Design the lower half of a small USB charger's case; 20,000 a year, closed once at assembly without screws. Datum: underside z = 0, plug-end face x = 0, centreline y = 0. The halves meet at z = 4, and the case is 34 mm long.

The USB plug's shell, 12 x 4.5 mm, is centred on z = 4 and ends at x = 6. Plugging in pushes it with up to 35 N, shared by both halves. The circuit board's underside lies at z = 2.8, with 1.7 mm holes at x = 12.8 and 26.3, and a lamp below it at x = 20.3, y = -3.9 that must be seen. The upper half sends 1.25 mm pins through those holes down to z = 1.3. At the same two x positions it has loops at both sides, outer faces at y = ±6.45, openings 2.8 mm wide, lower edge of the opening at z = 2.6. The lead's soft neck, 4.4 x 3.4 mm, passes a 2 mm end wall.

The loops on the upper half need something to catch, so the side walls carry four ramped barbs, 2.4 mm wide. Their tips reach y = ±6.1, which gives 0.35 mm of hold, and their flat undersides lie at z = 2.7, 0.1 mm above the loops' bars. A slot through the floor below each barb lets the mould form that underside without a slide.

I mould it in ABS with 1.3 mm walls, stiff enough to hold the plug. The shell sits in the end wall and in a rib near its back. Behind it is a stop 8 mm wide that overlaps it by 1 mm. Half of 35 N on 8 mm² is 2.2 MPa, so the solder joints needn't take the push.

Two bosses carry the board at z = 2.8, and their 1.4 mm countersunk holes receive the pins. A 2.4 mm hole shows the lamp. The tail wall has a half window for the lead's neck, and the outer edges are bevelled.

The model, in CadQuery:

```python
"""Charger base."""

from math import radians, tan
import cadquery as cq

UP = (True, True, False)
AHEAD = (False, True, True)
CASE_L, CASE_W, CASE_H, CASE_TAIL_R, CASE_EDGE, CASE_GROOVE = 34, 16.5, 8, 3.5, 0.6, 0.2
CASE_WALL, CASE_TAIL_WALL, CASE_TAIL_ROOT, CASE_DRAFT, CASE_ROOT = 1.3, 2, 1.5, 1.5, 0.4
CASE_PINS = (12.8, 26.3)
CASE_PIN_D = 1.4
CASE_BOSS_D = 3.2
LATCH_Y = 6.5
BARB, BARB_W, BARB_Z = 0.4, 2.4, 2.7
LAMP_AT, LAMP_HOLE = (20.3, -3.9), 2.4  # the charging lamp's window in the base
USB_W = 12
USB_T = 4.5
USB_IN = 6
USB_PLAY, USB_RIB, USB_STOP_W, USB_STOP_H = 0.05, 1, 8, 1  # a rib round the shell's back and a stop behind it, in both halves
CHARGE_BOARD_Z = 2.8
NECK_W = 4.4
NECK_T = 3.4
NECK_L = CASE_TAIL_WALL + 0.1
SEAM_Z = CASE_H / 2


def case_side(front, back, height, tail_radius):
    """Half the case from the side, standing on the seam: drafted at the plug's end and round at the lead's."""
    lean = height * tan(radians(CASE_DRAFT))
    return (
        cq.Workplane("XZ")
        .polyline([(front, SEAM_Z), (back, SEAM_Z), (back - lean, SEAM_Z + height), (front + lean, SEAM_Z + height)])
        .close()
        .extrude(CASE_W, both=True)
        .edges("|Y and >Z")
        .edges(">X")
        .fillet(tail_radius)
    )


def case_section(half_width, height):
    """The drafted outline of half the case from its end."""
    lean = height * tan(radians(CASE_DRAFT))
    return [(-half_width, SEAM_Z), (half_width, SEAM_Z), (half_width - lean, SEAM_Z + height), (lean - half_width, SEAM_Z + height)]


def case_half():
    """The upper half of the case as a solid, with bevelled edges and a groove along the seam."""
    section = cq.Workplane("YZ").polyline(case_section(CASE_W / 2, SEAM_Z)).close().extrude(CASE_L)
    half = case_side(0, CASE_L, SEAM_Z, CASE_TAIL_R).intersect(section)
    flanks = half.faces("<Y or >Y")
    half = flanks.edges().filter(lambda edge: edge.Center().z > SEAM_Z + 0.01).chamfer(CASE_EDGE)
    return half.faces("<Z").edges("|X").chamfer(CASE_GROOVE)


def case_room():
    """The hollow in the upper half, less the rib that grips the USB plug's back and the stop behind it."""
    depth = SEAM_Z - CASE_WALL
    section = (
        cq.Workplane("YZ")
        .polyline(case_section(CASE_W / 2 - CASE_WALL, depth))
        .close()
        .extrude(CASE_L)
        .edges("|X and >Z")
        .fillet(CASE_ROOT)
    )
    rib = cq.Workplane("XY", origin=(USB_IN - USB_PLAY - USB_RIB, 0, SEAM_Z)).box(
        USB_RIB, CASE_W, depth, centered=(False, True, False)
    )
    stop = cq.Workplane("XY", origin=(USB_IN - USB_PLAY, 0, SEAM_Z + USB_T / 2 - USB_STOP_H)).box(
        USB_RIB + 2 * USB_PLAY, USB_STOP_W, depth, centered=(False, True, False)
    )
    room = case_side(CASE_WALL, CASE_L - CASE_TAIL_WALL, depth, CASE_TAIL_ROOT).intersect(section)
    return room.cut(rib).cut(stop)


def turned_down(shape):
    """A shape of the upper half, mirrored about the seam."""
    return shape.mirror("XY", (0, 0, SEAM_Z))


def case_openings():
    """The USB plug's seat, through the end wall and the rib, and the window for the strain relief's neck."""
    seat = cq.Workplane("XY", origin=(-1, 0, SEAM_Z)).box(
        USB_IN + USB_PLAY + 1, USB_W + 2 * USB_PLAY, USB_T + USB_PLAY, centered=AHEAD
    )
    window = cq.Workplane("XY", origin=(CASE_L - NECK_L - 1, 0, SEAM_Z)).box(NECK_L + 2, NECK_W, NECK_T, centered=AHEAD)
    return seat.union(window)


def barb_holes():
    tip, wall = LATCH_Y - BARB, CASE_W / 2 - CASE_WALL
    return (
        cq.Workplane("XY")
        .pushPoints([(x, side * (tip + wall) / 2) for x in CASE_PINS for side in (1, -1)])
        .box(BARB_W, wall - tip, BARB_Z, centered=UP)
    )


def make_charger_base():
    base = turned_down(case_half()).cut(turned_down(case_room()))

    # Four ramped barbs, each over a hole in the floor through which its underside is moulded
    tip, wall = LATCH_Y - BARB, CASE_W / 2 - CASE_WALL / 2
    barb = (
        cq.Workplane("YZ")
        .polyline([(tip, BARB_Z), (wall, BARB_Z), (wall, SEAM_Z), (tip + 0.6, SEAM_Z), (tip, BARB_Z + 0.2)])
        .close()
        .extrude(BARB_W / 2, both=True)
    )
    for x in CASE_PINS:
        base = base.union(barb.translate((x, 0, 0))).union(barb.mirror("XZ").translate((x, 0, 0)))
    base = base.cut(barb_holes())

    for x in CASE_PINS:
        boss = cq.Solid.makeCone(
            CASE_BOSS_D / 2, CASE_BOSS_D / 2 - 0.05, CHARGE_BOARD_Z - CASE_WALL, cq.Vector(x, 0, CASE_WALL)
        )
        base = base.union(cq.Workplane(obj=boss))
    base = (
        base.copyWorkplane(cq.Workplane("XY", origin=(0, 0, CHARGE_BOARD_Z)))
        .pushPoints([(x, 0) for x in CASE_PINS])
        .cskHole(CASE_PIN_D, CASE_PIN_D + 0.4, 90, depth=CHARGE_BOARD_Z - 0.9)
    )
    base = (
        base.copyWorkplane(cq.Workplane("XY", origin=(0, 0, CASE_WALL)))
        .pushPoints([LAMP_AT])
        .hole(LAMP_HOLE, CASE_WALL)
    )
    return base.cut(case_openings())


result = make_charger_base()
```
